- Bridges the gap between a plug-in module's metal housing and its cage, so that radiation can't get out.
- Datum, mm: x from the module's rear, y from centre, z from label face.
- Housing 13.55 x 8.55; seat 0.08 deep, x 37.2 to 47.5, round the label face and flanks and onto the belly as far in as y ±4.2.
- From x 45.9 the seat is deeper by 0.4 at the flanks and by 0.15 at the label face.
- Cage 14.0 x 8.95 inside; contact wanted on flanks and label face.
- Catch pockets: belly, y ±5.55, x 38.9 to 40.8 and 43.6 to 45.5, 0.65 wide, 0.35 deep; flanks, x 41.5 to 42.35, z 2.8, 1.4 high, 0.4 deep.
- Drag on withdrawal: 3 N at most.
- Fitted once the housing is closed, by hand, without glue.
- 200,000 a year.

A seat only 0.08 deep and a light, constant pressure point to thin spring strip: 301 stainless, 0.08 thick, from a progressive die. The band is open on the belly, so it can be sprung apart and closed round the housing.

Fingers start at x 43 and bow out, about 0.45 on the flanks. The cage leaves 0.225 there, so they are pressed in by as much. Over an arm of 3.1 that is 1.5 x 193,000 x 0.08 x 0.225 / 3.1², about 540 MPa, well under the strip's yield of about 1,000. Each face presses with just over 1 N, and the drag is about 1.4 N. Slots at 1.5 pitch divide the bows into fingers and soften them; a narrow strip still joins the tips. The tips turn back towards the housing, and on the flanks they dip into the deeper part of the seat when the cage presses the bows in.

Six lanced catches, four on the belly and one on each flank, drop into the pockets.

The part in FreeCAD (millimetres):

```python
"""EMI spring collar."""

import FreeCAD as App
import Part
from FreeCAD import Vector
from math import cos, radians, sin

WIDTH = 13.55
HEIGHT = 8.55
STOP = 47.5
SEAM = 6.3
STRIP, BEND_R, TONGUE_R, COLLAR_X, COLLAR_END, FLAP_Y, FLAP_R = 0.08, 0.4, 0.6, 37.3, 47.3, 4.3, 0.4
BOW_X, SIDE_BOW, BACK_BOW = 43, (2.95, 8.5, 22), (3.35, 10, 22)  # run, angles at root and crest; a cage of 14 x 8.95 presses each bow 0.2 in
SLOT_X, SLOT_W, SLOT_R, SLOT_PITCH, LANCE = (44.4, 46.9), (0.15, 0.7), 0.25, 1.5, 0.01
SIDE_SLOTS, BACK_SLOTS = 5, 8
FLAP_TAB_X, FLAP_TAB_Y, FLAP_TAB = (40.7, 45.4), 5.55, (1.7, 0.35, 11)  # roots; length, width, angle
SIDE_TAB_X, SIDE_TAB_Z, SIDE_TAB = 41.6, 2.8, (0.65, 1.1, 28)
SIDES = (-1, 1)


def polar(distance, angle):
    return Vector(distance * cos(radians(angle)), 0, distance * sin(radians(angle)))


def bent_tongue(root_x, length, width, turns, runs=()):
    """A tongue that leaves the strip at root_x: a rounded turn (degrees) before each straight run; the last run takes what is left."""
    radius = TONGUE_R + STRIP / 2
    rest = length - sum(runs) - radius * sum(radians(abs(turn)) for turn in turns)
    skins = []
    roots = []
    tips = []
    for offset in (-STRIP / 2, STRIP / 2):
        point = Vector(root_x, -width / 2, STRIP / 2 + offset)
        root = point - Vector(0.1, 0, 0)
        skin = [Part.LineSegment(root, point).toShape()]
        heading = 0
        for run, turn in zip([*runs, rest], turns):
            bend = radius - offset if turn > 0 else radius + offset
            middle = point + polar(2 * bend * sin(radians(abs(turn)) / 4), heading + turn / 4)
            end = point + polar(2 * bend * sin(radians(abs(turn)) / 2), heading + turn / 2)
            heading += turn
            tip = end + polar(run, heading)
            skin.append(Part.Arc(point, middle, end).toShape())
            skin.append(Part.LineSegment(end, tip).toShape())
            point = tip
        skins.append(skin)
        roots.append(root)
        tips.append(point)
    outline = Part.Wire([
        *skins[0],
        Part.LineSegment(tips[0], tips[1]).toShape(),
        *reversed(skins[1]),
        Part.LineSegment(roots[1], roots[0]).toShape(),
    ])
    return Part.Face(outline).extrude(Vector(0, width, 0))


def face_placement(origin, x_axis, normal):
    """Local x along x_axis, local z along normal."""
    return App.Placement(origin, App.Rotation(x_axis, normal.cross(x_axis), normal, "ZXY"))


def rounded_bar(width, height, radius):
    """A bar along the collar, centred on it, with its long edges rounded."""
    bar = Part.makeBox(collar_length, width, height, Vector(COLLAR_X, -width / 2, (HEIGHT - height) / 2))
    return bar.makeFillet(radius, [edge for edge in bar.Edges if edge.BoundBox.XLength > 1])


inner_y = WIDTH / 2 - STRIP
faces = [(face_placement(Vector(0, 0, STRIP), Vector(1, 0, 0), Vector(0, 0, -1)), BACK_SLOTS, BACK_BOW)]
faces += [
    (face_placement(Vector(0, side * inner_y, HEIGHT / 2), Vector(1, 0, 0), Vector(0, side, 0)), SIDE_SLOTS, SIDE_BOW)
    for side in SIDES
]
tabs = [
    (face_placement(Vector(SIDE_TAB_X, side * inner_y, SIDE_TAB_Z), Vector(1, 0, 0), Vector(0, side, 0)), SIDE_TAB)
    for side in SIDES
]
tabs += [
    (face_placement(Vector(x, side * FLAP_TAB_Y, HEIGHT - STRIP), Vector(-1, 0, 0), Vector(0, 0, 1)), FLAP_TAB)
    for x in FLAP_TAB_X
    for side in SIDES
]

collar_length = COLLAR_END - COLLAR_X
bore = rounded_bar(2 * inner_y, HEIGHT - 2 * STRIP, BEND_R)
gap = Part.makeBox(collar_length, 2 * FLAP_Y, HEIGHT + 1 - SEAM, Vector(COLLAR_X, -FLAP_Y, SEAM))
collar = rounded_bar(WIDTH, HEIGHT, BEND_R + STRIP).cut(bore).cut(gap)
flap_corners = [
    edge
    for edge in collar.Edges
    if edge.BoundBox.XLength < 0.001 and abs(abs(edge.CenterOfMass.y) - FLAP_Y) < 0.001
]
collar = collar.makeFillet(FLAP_R, flap_corners)

# Bowed fingers that press on the cage
slot = Part.Face(Part.makePolygon([
    Vector(SLOT_X[0], -SLOT_W[0] / 2, -1),
    Vector(SLOT_X[1], -SLOT_W[1] / 2, -1),
    Vector(SLOT_X[1], SLOT_W[1] / 2, -1),
    Vector(SLOT_X[0], SLOT_W[0] / 2, -1),
    Vector(SLOT_X[0], -SLOT_W[0] / 2, -1),
])).extrude(Vector(0, 0, 2))
slot = slot.makeFillet(SLOT_R, [
    edge
    for edge in slot.Edges
    if edge.BoundBox.ZLength > 1 and edge.CenterOfMass.x > SLOT_X[1] - 0.001
])
for plane, count, (run, rise, fall) in faces:
    width = SLOT_PITCH * (count - 1)
    # lanced through the outer slots to free the bow
    window = Part.makeBox(STOP - BOW_X, width + LANCE, STRIP, Vector(BOW_X, -(width + LANCE) / 2, 0))
    window.Placement = plane
    bow = bent_tongue(BOW_X, COLLAR_END - BOW_X, width - LANCE, (rise, -fall), [run])
    bow.Placement = plane
    slots = []
    for i in range(count):
        cutter = slot.copy()
        cutter.Placement = plane.multiply(
            App.Placement(Vector(0, i * SLOT_PITCH - width / 2, 0), App.Rotation())
        )
        slots.append(cutter)
    collar = collar.cut(window).fuse(bow).cut(slots)

# Lanced catches that drop into the castings' pockets
for plane, (length, width, angle) in tabs:
    window = Part.makeBox(length + LANCE, width + 2 * LANCE, STRIP, Vector(0, -width / 2 - LANCE, 0))
    window.Placement = plane
    tab = bent_tongue(0, length, width, [-angle])
    tab.Placement = plane
    collar = collar.cut(window).fuse(tab)

result = collar.removeSplitter()
Part.show(result)
```
